- Closes the open outer side of a driven wheel on an indoor transport robot, so that dirt and fingers stay away from the wheel's fixing screws.
- Datum: the wheel's axis and the hub's outer face.
- The hub has a round recess, 146 mm in diameter and 10 mm deep. At its bottom an annular ledge runs from 126 to 146 mm, with four M4 threads on a 136 mm circle.
- Inside 126 mm the hub is open, and the fixing screws lie deeper.
- Nothing may stand out past the hub's outer face, since the robot's cover is close by.
- It turns with the wheel at up to 150 rpm and carries no load.
- Dry factory floor; it is seen from outside.
- It must come off with a hand tool to reach the wheel screws.
- 600 a year.

A flat disc is enough, since the ledge supports it all round and nothing loads it. I cut it by laser from 1.5 mm DC01 and powder-coat it black; a pressed or moulded cap would need a tool for no gain in function.

The diameter is 145 mm, which leaves 0.5 mm all round in the recess, enough for the coating. It overlaps the 126 mm opening by 9.5 mm on each side. Four 4.5 mm holes on the 136 mm circle take M4 button screws. Disc and heads together stand 3.7 mm above the ledge, well inside the 10 mm recess.

The part in OpenSCAD (millimetres):

```openscad
// Wheel cap. The wheel's axis is Z, which points outward; z = 0 is the cap's inner face, on the ledge, 10 mm inside the hub's outer face.

$fn = 192;

CLEAR_4 = 4.5;
SKIN = 1.5;
DISH_D = 146;
CAP_PCD = 136;

eps = 0.01;

difference() {
    cylinder(d = DISH_D - 1, h = SKIN);
    for (angle = [45 : 90 : 315])
        rotate([0, 0, angle])
            translate([CAP_PCD / 2, 0, -eps])
                cylinder(d = CLEAR_4, h = SKIN + 2 * eps);
}
```
